Needed: the carrier for the input bearing and seal of a planetary gearbox, 3,000 a year. Take the joint between the aluminium adapter and the steel gear barrel as 0, gearbox side positive. The adapter has a 56 mm bore behind the joint and reaches about 95 °C; the barrel has a seat of 62 mm, 3.1 deep, which must be sealed, and a 60 mm bore beyond it. A 25 × 47 × 12 bearing lies from −21 to −9 and must be free to shift 0.3 mm toward the motor, with a circlip as its limit. Another circlip, on the shaft and 32 mm across its lugs, turns from −9 to −7.8. A 24 × 35 × 6 lip seal sits from −5.5 to +0.5. A bronze thrust washer, 40 × 50 × 2, must present its face at +3.95 to a turning carrier. A coupling turns behind −26. The input shaft runs at 2,100 rpm, in line with the motor's own bearings.

Alignment decides this part. Pilot, collar, bearing seat and seal seat are all turned in one chucking, and the bores step down from 47 to 31 mm in one direction so that a single tool reach can do it. I use C45 because it grows with the bearing, so heat alone doesn't change the sliding fit of 47.03 mm. The press in the adapter does: it takes about 0.015 mm off that bore when cold, and gives it back when hot. The bearing slides either way.

The pilot is 56.04 mm, a 0.04 mm press in the adapter. Near 95 °C the aluminium outgrows that, so a 61.98 mm collar, 3 mm thick, is trapped between adapter and barrel. It also centres the barrel and carries a small O-ring.

The circlip's groove leaves the bearing its 0.3 mm of float. The seal rests against a lip that narrows to 31 mm. On the gear side the thrust washer is bonded into a recess 1.6 mm deep, and stands 0.4 mm proud to meet the carrier.

The model, in FreeCAD:

```python
"""Input housing.

Z points toward the gearbox from the motor-side end, so the joint between adapter and barrel lies at z = 25.
X_... are stations from the motor's mounting face, where that joint is at 43.
"""

import FreeCAD as App
import Part
from FreeCAD import Vector

EDGE = 0.3  # usual break of a turned edge
LEAD_IN = 0.6  # chamfer of a seat or spigot
PRESS = 0.04  # pilot over the adapter's bore
CLOSE = 0.03
SPIGOT_PLAY = 0.02  # spigot and seat are finish-turned and gauged to IT7, at every joint that lines up bearings or gears
BOND = 0.08
B6005 = (25, 47, 12)
CLIP_47 = (47, 49.5, 1.75, 4.4, 6.4)
CLIP_PLAY = 0.1
INPUT_SEAL = (24, 35, 6)
CORD_DEPTH = 1.2
CORD_WIDTH = 2.15
FINE_CORD_DEPTH = 0.8
FINE_CORD_WIDTH = 1.3
FRAME = 80
ADAPTER_LENGTH = 43
CARRIER_PLAY = 0.25
X_FIRST_CAGE = 47.2
REAR_THRUST = (40, 50, 2)
COLLAR_SEAT = 62
COLLAR_THICK = 3
X_COLLAR_CORD = ADAPTER_LENGTH + COLLAR_THICK / 2
ADAPTER_BORE = 56
X_HUB_BEARING = 22
HUB_FLOAT = 0.3  # the hub's bearing slides in its seat as the motor warms
X_INPUT_HOUSING, X_INPUT_SEAL, INPUT_SHOULDER, INPUT_LIP, THRUST_RECESS = 18, 37.5, 42, 31, 1.6
X_REAR_THRUST = X_FIRST_CAGE - CARRIER_PLAY - REAR_THRUST[2]


def section_face(points):
    """A face in the XZ plane with corners (radius, z)."""
    corners = [Vector(r, 0, z) for r, z in points]
    return Part.Face(Part.makePolygon(corners + corners[:1]))


def lands(start, *steps):
    """The lands (diameter, from, to, chamfer) of a turned face, from steps (diameter, end) or (diameter, end, chamfer)."""
    starts = [start] + [step[1] for step in steps]
    return [(step[0], z, step[1], step[2] if len(step) > 2 else EDGE) for step, z in zip(steps, starts)]


def contour(face, side):
    """The points (radius, z) of an outer (side 1) or inner (side -1) turned face, its proud edges chamfered."""
    points = []
    for k, (d, z0, z1, size) in enumerate(face):
        for z, way, other in ((z0, 1, k - 1), (z1, -1, k + 1)):
            c = min(size, side * (d - face[other][0]) / 2) if 0 <= other < len(face) else size
            corner = [(d / 2 - side * c, z), (d / 2, z + way * c)][::way] if c > 0 else [(d / 2, z)]
            points += [p for p in corner if not points or abs(p[0] - points[-1][0]) + abs(p[1] - points[-1][1]) > 1e-6]
    return points


def turned(outside, inside, grooves=(), recesses=()):
    """The half section of a turned piece; grooves (outside) and recesses (inside) are (diameter, from, to)."""
    section = section_face(contour(outside, 1) + contour(inside, -1)[::-1])
    for d, z0, z1 in grooves:
        section = section.cut(section_face([(d / 2, z0), (d / 2 + FRAME, z0), (d / 2 + FRAME, z1), (d / 2, z1)]))
    for d, z0, z1 in recesses:
        section = section.cut(section_face([(0, z0), (d / 2, z0), (d / 2, z1), (0, z1)]))
    return section.Faces[0]


def clip_groove(clip, z, way=1):
    """The groove of a circlip whose working face lies at z."""
    return clip[1], *sorted((z, z + way * (clip[2] + CLIP_PLAY)))


def cord_groove(seat, z, depth=CORD_DEPTH, width=CORD_WIDTH):
    return seat - 2 * depth, z - width / 2, z + width / 2


def revolved(*section):
    return turned(*section).revolve(Vector(0, 0, 0), Vector(0, 0, 1), 360)


def from_station(start, *steps):
    """Lands whose ends are given as stations, on a piece that begins at start."""
    return lands(0, *[(step[0], step[1] - start, *step[2:]) for step in steps])


X_INPUT_END = X_REAR_THRUST + THRUST_RECESS
X_HUB_CLIP = X_HUB_BEARING + B6005[2]
INPUT_OUTSIDE = from_station(X_INPUT_HOUSING, (ADAPTER_BORE + PRESS, ADAPTER_LENGTH, LEAD_IN), (COLLAR_SEAT - SPIGOT_PLAY, ADAPTER_LENGTH + COLLAR_THICK), (ADAPTER_BORE, X_INPUT_END, 0.1))
INPUT_INSIDE = from_station(X_INPUT_HOUSING, (B6005[1] + CLOSE, X_HUB_CLIP), (INPUT_SHOULDER, X_HUB_CLIP + 2), (INPUT_SEAL[1], X_INPUT_SEAL + INPUT_SEAL[2], LEAD_IN),
                            (INPUT_LIP, X_REAR_THRUST), (REAR_THRUST[1] + BOND, X_INPUT_END))
INPUT_GROOVES = [cord_groove(COLLAR_SEAT, X_COLLAR_CORD - X_INPUT_HOUSING, FINE_CORD_DEPTH, FINE_CORD_WIDTH)]
INPUT_RECESSES = [clip_groove(CLIP_47, X_HUB_BEARING - HUB_FLOAT - X_INPUT_HOUSING, -1)]

result = revolved(INPUT_OUTSIDE, INPUT_INSIDE, INPUT_GROOVES, INPUT_RECESSES)
Part.show(result)
```
